Above the battery of an ROV, beside the spine, there is room for buoyancy on the right. Mechanics must lift this piece out by hand to reach cable glands ahead of it, so it may not be tied down. It sees 3.5 MPa. 100 a year.

Coordinates: battery axis, x to the right; y = 0 at the neighbouring float in front, aft positive.

- battery capsule: 128 mm diameter, slides aft
- a fixed float offers a level shelf 23 mm above the axis
- another fixed float fills the middle out to x = 21 mm, up to the spine's underside, 80 mm up
- a frame stands at y = 91 mm
- the shell above, removed first, has an inside half width of 112 mm at the front and 101 mm at the rear, and its top inside is 98 and 92 mm up

A piece that is lifted straight up needs a flat base, an upright inner side and nothing that hooks under its neighbours. So it stands on the shelf, with its inner face at x = 21.2 mm, 0.2 mm off the middle float. The shell holds it down with a gap of 0.7 mm, and neither glue nor screws are needed.

Underneath, an arc of 129.5 mm diameter clears the capsule. The body is about 19 mm thick beside the middle float and its base narrows from about 49 mm in front to 39 mm at the rear.

The shell narrows toward the rear. Eight steps follow it over 88 mm of length, each cut to the room at its rear, slimmer end. They nest one inside the other, so all are milled from one end.

The material is closed-cell foam, light in the hand and sealed all over. It must be a grade rated for at least 3.5 MPa of water pressure: common light grades crush well below that, and the seal does not help them. The seal also protects its edges when mechanics lay it on a bench.

The model, in FreeCAD:

```python
"""Right hatch float. It stands loose on the rear float, shut in by the shell. With it, its twin on the left and the battery taken out, a hand and a spanner reach the bulkhead's glands.
The origin is the vehicle's: the battery's axis lies at x = 0, z = 151, and the brief's y = 0 at y = 240."""

import math
import FreeCAD as App
import Part
from FreeCAD import Vector

BODY = [
    (-62, 63.5, 67, 211.5, 6.0, 2.2, 150),
    (-45, 67, 66.5, 218, 5.0, 2.15, 151),
    (-20, 79, 66, 228, 3.8, 2.1, 155),
    (5, 97, 66, 235.5, 3.1, 2.35, 160),
    (50, 111, 66, 245, 2.8, 2.7, 164),
    (120, 115, 66, 251, 2.55, 2.7, 165),
    (220, 115, 66, 252, 2.5, 2.6, 165),
    (300, 108, 67, 248, 2.35, 2.35, 161),
    (370, 95, 68, 241, 2.15, 2.15, 155),
    (432, 80.5, 69.5, 233, 2.0, 2.0, 151),
]
WALL, SEAM = 2.5, 0.2  # of the printed shells
TAIL_Y = 425
TOWER_TOP = 291
HULL_Z = 151
HULL_D = 128
SPINE_Z = 231
FLOAT_GAP = 0.7


def body_row(y):
    """The body's sizes at y, on smooth curves through the rows."""
    rates = [[(v - u) / (b[0] - a[0]) for u, v in zip(a, b)] for a, b in zip(BODY, BODY[1:])]
    slopes = [rates[0], *([2 * p * q / (p + q) if p * q > 0 else 0 for p, q in zip(a, b)] for a, b in zip(rates, rates[1:])), rates[-1]]
    k = min(max(sum(row[0] <= y for row in BODY) - 1, 0), len(BODY) - 2)
    step = BODY[k + 1][0] - BODY[k][0]
    t = (y - BODY[k][0]) / step
    return [(1 + 2 * t) * (1 - t) ** 2 * a + t * (1 - t) ** 2 * step * p + t * t * (3 - 2 * t) * b + t * t * (t - 1) * step * q
            for a, b, p, q in zip(BODY[k], BODY[k + 1], slopes[k], slopes[k + 1])]


FLOAT_BORE = HULL_D + 1.5
FLOAT_CORNER = 10.5
FLOAT_NOTCH = (21, 31)
HATCH_Z = 174
FLOAT_STEPS = (240.5, 255, 267, 278, 288, 298, 308, 318, 328.5)  # the steps' ends, from the widest step on


def room_x(y, z):
    """Half the width of the room for foam at a height."""
    _, half, low, high, above, under, widest = body_row(y)
    inset = WALL + FLOAT_GAP
    power, height = (above, high - widest) if z > widest else (under, widest - low)
    return (half - inset) * (1 - (abs(z - widest) / (height - inset)) ** power) ** (1 / power)


def float_section(y):
    """The right half of the body's section from z = 165 up, with a notch for the spine."""
    foot_x, crown_x = FLOAT_NOTCH
    top = body_row(y)[3] - WALL - FLOAT_GAP
    flank = [(room_x(y, z), z) for z in (165, 175, 184)]
    shoulder = [(room_x(y, top - drop), top - drop) for drop in (44, 36, 28, 21, 15, 10, 6)]
    shoulder = [(x, z) for x, z in shoulder if x > crown_x + 6]
    crown = next(top - k / 2 for k in range(1, 40) if room_x(y, top - k / 2) > crown_x)

    # the notch's rounded corner
    slope = math.atan2(crown - SPINE_Z, crown_x - foot_x)
    cut = FLOAT_CORNER * math.tan(slope / 2)
    start = Vector(foot_x + cut * math.cos(slope), 0, SPINE_Z + cut * math.sin(slope))
    middle = Vector(foot_x - cut + FLOAT_CORNER * math.sin(slope / 2), 0, SPINE_Z + FLOAT_CORNER * (1 - math.cos(slope / 2)))
    end = Vector(foot_x - cut, 0, SPINE_Z)

    corners = [(0, 165), *flank, *shoulder, (crown_x, crown)]
    points = [end, Vector(0, 0, SPINE_Z), *(Vector(x, 0, z) for x, z in corners), start]
    edges = [Part.LineSegment(a, b).toShape() for a, b in zip(points, points[1:])]
    edges.append(Part.Arc(start, middle, end).toShape())
    return Part.Face(Part.Wire(edges))


def float_steps(section):
    """Each step lies within the one before, so that a cutter reaches all from one end."""
    steps = []
    for other, slim in zip(FLOAT_STEPS, FLOAT_STEPS[1:]):
        section = section.common(float_section(slim)).Faces[0]
        steps.append(section.translated(Vector(0, other, 0)).extrude(Vector(0, slim - other, 0)))
    return steps[0].multiFuse(steps[1:]).removeSplitter()


x0, x1 = FLOAT_NOTCH[0] + SEAM, 180
hatch = Part.Face(Part.makePolygon([
    Vector(x0, 0, HATCH_Z),
    Vector(x1, 0, HATCH_Z),
    Vector(x1, 0, TOWER_TOP),
    Vector(x0, 0, TOWER_TOP),
    Vector(x0, 0, HATCH_Z),
]))

part = float_steps(hatch)

# Room for the hull
part = part.cut(Part.makeCylinder(FLOAT_BORE / 2, TAIL_Y, Vector(0, 0, HULL_Z), Vector(0, 1, 0)))

result = part
Part.show(result)
```
